Design the housing for a magnetic switch on a welding fixture's air cylinder, 8,000 a year, sealed to IP67. It slides into a 31 mm long metal channel, 10.7 mm wide and 2.9 mm high, under lips 8.9 mm apart, and a fitter locks it there with a small screwdriver. The datum is the housing's underside and front. The circuit board, 21.5 × 12 × 1 mm, stands on edge along the housing, from 7.7 mm behind the front. It comes in from the rear already soldered to its lead, and its sensors should be as near the channel's floor as possible. Its lamps, 7.6 to 14.6 mm from the front, must show from above and both sides through a clear piece 3 mm deep. A rubber bush closes the rear, with a tail 5.6 mm wide and 1 mm thick that lies in the last 8 mm of the roof.

Spatter and thin walls call for a stiff plastic that won't carry a flame, so the case is moulded in glass-filled, V0-rated PBT with 1 mm walls. It is 31 mm long, 8.5 mm wide and 14 mm high, on a 10.3 mm foot that runs under the lips.

There is no floor. That lets the board's edge sit 0.9 mm above the underside, and potting resin closes the opening. The rear is open too, so the soldered board slides in between ribs on the nose's wall and under the roof, set 1.2 mm apart. A notch across roof and walls takes the clear piece.

The solid nose has a hole for an M2.5 screw and a 3.2 mm seat for a brass insert. The screw's tip pushes on the channel's floor and lifts the foot 0.4 mm, hard against the lips. Walls have 0.6 degrees of draft; a slide forms the shallow groove round the nose.

The model, in CadQuery:

```python
"""Switch case."""

import cadquery as cq

CASE_L, CASE_W, CASE_H, CASE_WALL, CASE_DRAFT = 31, 8.5, 14, 1, 0.6
FOOT_W, FOOT_H, JACK_LIFT = 10.3, 2.5, 0.4  # the jack screw lifts the foot against the lips
NOSE_L = 7.6
JACK_Z = 3.8
JACK_L = 10
JACK_HEAD_D = 5.6
JACK_CLEAR_D = 2.8
INSERT_HOLE_D = 3.2
INSERT_L = 4
WINDOW_Z, WINDOW_L, WINDOW_H = 7.6, 7, 3
NOSE_GROOVE_Y, NOSE_GROOVE_W, NOSE_GROOVE_L, NOSE_GROOVE_DEPTH = 6.2, 1, 6.5, 0.6
TAIL_W, TAIL_Z, TAIL_R = 5.6, 23, 2  # the bush's tail closes a cut-out in the roof
BOARD_T = 1
GUIDE_T, GUIDE_PLAY = 0.8, 0.1  # ribs each side of the board, on the nose's wall and under the roof
POTTING_T = 1.8  # clear resin fills the case; its lowest 1.8 mm closes the underside, and the nose's ribs end 5 mm above that


def bored(steps, origin):
    """A stepped hole through (diameter, depth) that enters at the origin, down along -y."""
    points = [(0, 1), (steps[0][0] / 2, 1), *[(d / 2, -depth) for d, depth in steps]]
    return cq.Workplane("XY", origin=origin).polyline(points).close().revolve(360, (0, 0, 0), (0, 1, 0))


def case_block(z0, z1, width, y0, y1, draft=CASE_DRAFT):
    """A drafted block of the switch, from y0 to y1."""
    plane = cq.Plane(origin=(0, y0, (z0 + z1) / 2), xDir=(0, 0, 1), normal=(0, y1 - y0, 0))
    return cq.Workplane(plane).rect(z1 - z0, width).extrude(abs(y1 - y0), taper=draft)


def case_room():
    """The hollow, less the ribs that guide the board."""
    roof = CASE_H - CASE_WALL
    room = case_block(NOSE_L, CASE_L + 1, CASE_W - 2 * CASE_WALL, 0, roof).edges("not <Y").fillet(CASE_WALL * 0.3)
    guide_x = BOARD_T / 2 + GUIDE_PLAY + GUIDE_T / 2
    nose_rib = case_block(NOSE_L - GUIDE_T, NOSE_L + GUIDE_T, GUIDE_T, roof, POTTING_T + 5, 0.5)
    roof_rib = case_block(WINDOW_Z + WINDOW_L + 0.5, TAIL_Z - 0.5, GUIDE_T, roof, roof - GUIDE_T)
    for side in (1, -1):
        room = room.cut(nose_rib.translate((side * guide_x, 0, 0)))
        room = room.cut(roof_rib.translate((side * guide_x, 0, 0)))
    return room


def roof_cut_out():
    return (
        cq.Workplane("XY")
        .box(TAIL_W, CASE_WALL, CASE_L - TAIL_Z, centered=(True, False, False))
        .edges("|Y and <Z")
        .fillet(TAIL_R)
        .translate((0, CASE_H - CASE_WALL, TAIL_Z))
    )


JACK_HEAD_Y = JACK_L - JACK_LIFT
JACK_HOLE = [(JACK_HEAD_D + 0.2, 0), (JACK_HEAD_D, CASE_H - JACK_HEAD_Y + 1), (JACK_CLEAR_D + 0.1, CASE_H - JACK_HEAD_Y + 1), (JACK_CLEAR_D, CASE_H - INSERT_L),
             (INSERT_HOLE_D, CASE_H - INSERT_L), (INSERT_HOLE_D, CASE_H), (0, CASE_H)]


def nose_groove():
    core = (
        cq.Workplane("XY", origin=(0, 0, NOSE_GROOVE_DEPTH))
        .box(CASE_W - 2 * NOSE_GROOVE_DEPTH, 2 * CASE_H, CASE_L, centered=(True, True, False))
    )
    return (
        cq.Workplane("XY", origin=(0, NOSE_GROOVE_Y, -1))
        .box(2 * CASE_W, NOSE_GROOVE_W, NOSE_GROOVE_L + 1, centered=(True, False, False))
        .cut(core)
    )


case = (
    case_block(0, CASE_L, CASE_W, 0, CASE_H)
    .edges(">Y")
    .fillet(CASE_WALL / 2)
    .union(case_block(0, CASE_L, FOOT_W, 0, FOOT_H))
    .cut(case_room())
    .cut(roof_cut_out())
    .cut(nose_groove())
    .cut(bored(JACK_HOLE, (0, CASE_H, JACK_Z)))
    .cut(case_block(WINDOW_Z - 0.1, WINDOW_Z + WINDOW_L + 0.1, 2 * CASE_W, CASE_H + 1, CASE_H - WINDOW_H, 1))
)

result = case
```
